- Floor of the upper hood of a robot; it carries the computers. Datum: the body's centre.
- Welded inside a band, 596 × 916 inside with 68 mm corners, and on top of a 2 mm wall below. That wall is an octagon, 500 × 700 outside, with 60 mm end faces and flanks at 45°.
- Computers: 10 kg in all, on four M4 rubber mounts at ±205 across, 70 and 310 behind centre.
- The hood is lowered over a fitted lift. The lift's head, 250 wide × 256 long, stands 210 ahead of centre. Its tower, 180 wide, stands from 111 to 51 ahead of centre and also comes up through this floor. On its way down the hood may be 100 mm ahead of its place.
- Cables rise within ±140 across, up to 45 behind centre.
- Eight M4 screws, seated 52 mm below, at ±260 across and ±100 and ±300 lengthwise, are tightened from above.
- 20 a year.

The opening decides this part. Over its final place the lift's head would hit the octagon's narrowing front. With the hood 100 mm ahead, the head passes where the octagon is wide. So the opening is 290 wide and runs from 343 ahead to 55 behind centre, cropped at the front to follow the octagon. A ledge 7 mm in from the wall's outside remains there for the weld. The rear end passes the cables and, on the way down, the lift's tower: with the hood 100 mm ahead, the tower's back lies 49 behind the hood's centre, which leaves 6 mm.

The sheet is 3 mm 5052, laser-cut flat, and weldable to the band and wall. Each mount carries about 25 N, and the rear pair stands farthest from the octagon, 95 mm outside its wall. On a strip 60 mm wide that is 25 × 95/(60 × 3²/6) = 26 MPa.

Eight 11 mm holes let a hex key reach the screws below, and four 4.5 mm holes take the mounts' screws.

The model, in CadQuery:

```python
"""Band floor."""

import math
import cadquery as cq

CLEAR = {3: 3.4, 4: 4.5, 5: 5.5, 6: 6.6, 8: 9, 10: 11, 12: 13}
BODY_W, BODY_L, CORNER = 600, 920, 70
SKIN = 2
INNER_W, INNER_L, INNER_CORNER = BODY_W - 2 * SKIN, BODY_L - 2 * SKIN, CORNER - SKIN
WAIST_L, WAIST_NOSE, WAIST_CORNER, WAIST_LEDGE = 700, 60, 40, 7  # its flanks run back from each nose at 45 degrees
BAND_FLOOR_T = 3
HOOD_SCREWS_X, HOOD_SCREWS_Y = 260, (-300, -100, 100, 300)
HATCH_W = 290
HATCH_Y = (-343, 55)
DRIVER_WAY_D = 11
MOUNTS = (410, 240)
CONTROL_Y = 190
SIDES = (-1, 1)

# The hatch narrows to the nose of the waist, inside its ledge.
near = -(WAIST_L / 2 - WAIST_LEDGE)
nose = WAIST_NOSE / 2 - WAIST_LEDGE * math.tan(math.pi / 8)
side = HATCH_W / 2
flank = near + side - nose

hatch = (
    cq.Workplane("XY")
    .polyline([
        (-side, HATCH_Y[1]),
        (-side, flank),
        (-nose, near),
        (nose, near),
        (side, flank),
        (side, HATCH_Y[1]),
    ])
    .close()
    .extrude(BAND_FLOOR_T)
    .edges("|Z").edges(">Y").fillet(10)
    .edges("|Z").edges("<Y").fillet(WAIST_CORNER - WAIST_LEDGE)
)

hood_screws = [(i * HOOD_SCREWS_X, y) for i in SIDES for y in HOOD_SCREWS_Y]
mount_spots = [(i * MOUNTS[0] / 2, CONTROL_Y + j * MOUNTS[1] / 2) for i in SIDES for j in SIDES]

floor = (
    cq.Workplane("XY")
    .rect(INNER_W, INNER_L)
    .extrude(BAND_FLOOR_T)
    .edges("|Z").fillet(INNER_CORNER)
    .cut(hatch)
    .faces(">Z").workplane(origin=(0, 0, BAND_FLOOR_T))
    .pushPoints(hood_screws)
    .hole(DRIVER_WAY_D)
    .faces(">Z").workplane(origin=(0, 0, BAND_FLOOR_T))
    .pushPoints(mount_spots)
    .hole(CLEAR[4])
)

result = floor
```
